One tooth's winding in a three-phase, 20-pole motor on 24 V.

- Six coils in series make a phase; the phases meet in a star. One turn on one tooth links 0.22 mWb (peak) usefully.
- Unloaded speed: about 400 rpm. Phase current: 6.4 A amplitude continuously, 21 A briefly.
- The tooth is 4.6 mm wide and 30 mm long, lined with 0.2 mm film that stands 0.5 mm out at each end. Half-round saddles of 2.3 mm radius, 3 mm high, cover its ends.
- Slots run from 19.8 to 36.4 mm from the motor's axis, with mouths of 2.6 mm. Teeth are 20 degrees apart, so each slot is shared by two coils.
- All connections are made at the rear end. A board lies 9 mm beyond the core there; in front 15 mm are free.
- Quantity: 180,000 a year.

Speed sets the turns. A phase can have 24 / 1.73 = 13.9 V, and 400 rpm with ten pole pairs is 419 rad/s, so it should link 0.033 Wb. Divided by six coils of 0.22 mWb a turn, that is 25. I take 24, which runs slightly faster.

The wire is 1.0 mm enamelled copper: 4.5 A rms on 0.79 mm2 is 5.8 A/mm2. At 1.06 over the enamel it passes the slot's mouth, so a flyer can wind it straight on the tooth.

The slot narrows toward its root, so the layers shorten: 13 turns, then 8, then 3 near the tip. Each layer nests in the grooves of the last, 0.93 apart, and neighbouring coils stay 0.4 mm or more from each other.

With three layers the wire starts and ends at different places along the tooth, but both leads leave at the rear. All steps and crossings lie at the front, where there is height for them.

CAD program (build123d, mm):

```python
"""Coil."""

import functools
import math
from build123d import *

TEETH = 18
STACK_HALF = 15
TOOTH_PITCH = 360 / TEETH
TOOTH_START = TOOTH_PITCH / 2
TOOTH_W = 4.6
LINER_T = 0.2
LINER_PROUD = 0.5
LINER_HALF = STACK_HALF + LINER_PROUD
WIRE_D, ENAMEL, WIRE_PITCH, LAYER_PITCH, LAYER_TURNS, LAST_TURN_AT = 1, 0.03, 1.08, 0.93, (13, 8, 3), 35.2
INNER_LAYER = TOOTH_W / 2 + LINER_T + ENAMEL + WIRE_D / 2
CROSSING_LIFTS, LEAD_BEND = (0, 0.8, 1.1, 2.1, 2.1), 1.4  # at the front: in the first layer, up to the second, in it, up to the third, in it
START_LEAD_R, START_LEAD_Z, END_LEAD_R, END_LEAD_Z, END_LEAD_TURN_Z = 19, -16.8, 20.6, -18.3, -19.8


def polar(r, angle):
    return r * math.cos(math.radians(angle)), r * math.sin(math.radians(angle))


def coil_places():
    """Where the wire passes through the slots, in the order of winding, with its layer: out along the tooth, back, and out again, each layer nested in the last."""
    places = []
    for layer, turns in enumerate(LAYER_TURNS):
        inward = [LAST_TURN_AT - (k + layer / 2) * WIRE_PITCH for k in range(turns + (layer == 0))]
        places += [(Vector(along, side * (INNER_LAYER + layer * LAYER_PITCH)), layer) for along in (inward if layer % 2 else inward[::-1]) for side in (-1, 1)]
    return places[1:-1]


def lead_tip(end):
    """The tip of a coil's first or last lead, for a tooth along +X."""
    if end:
        return Vector(*polar(END_LEAD_R, -TOOTH_START), END_LEAD_Z)
    return coil_places()[0][0].normalized() * START_LEAD_R + Vector(0, 0, START_LEAD_Z)


@functools.cache
def coil_path():
    """The wire's centre line: straight through the slots and half round over the saddles. It steps on and crosses at the front; both leads are at the rear."""
    places, layers = zip(*coil_places())
    up = lambda z: Vector(0, 0, z)
    ends = [up(-LINER_HALF if k % 2 else LINER_HALF + CROSSING_LIFTS[a + b]) for k, (a, b) in enumerate(zip(layers, layers[1:]))]
    with BuildLine() as path:
        FilletPolyline(lead_tip(False), places[0] + up(START_LEAD_Z), places[0] + ends[0], radius=LEAD_BEND)
        for k, (a, b, end) in enumerate(zip(places, places[1:], ends)):
            ThreePointArc(a + end, (a + b) / 2 + end + end.normalized() * (b - a).length / 2, b + end)
            if k + 1 < len(ends):
                Line(b + end, b + ends[k + 1])
        FilletPolyline(places[-1] + ends[-1], places[-1] + up(END_LEAD_TURN_Z), lead_tip(True), radius=LEAD_BEND)
    return path.wire()


@functools.cache
def make_coil():
    path = coil_path()
    with BuildPart() as coil:
        with BuildSketch(Plane(path @ 0, z_dir=path % 0)):
            Circle(WIRE_D / 2)
        sweep(path=path)
    return coil.part


result = make_coil()
```
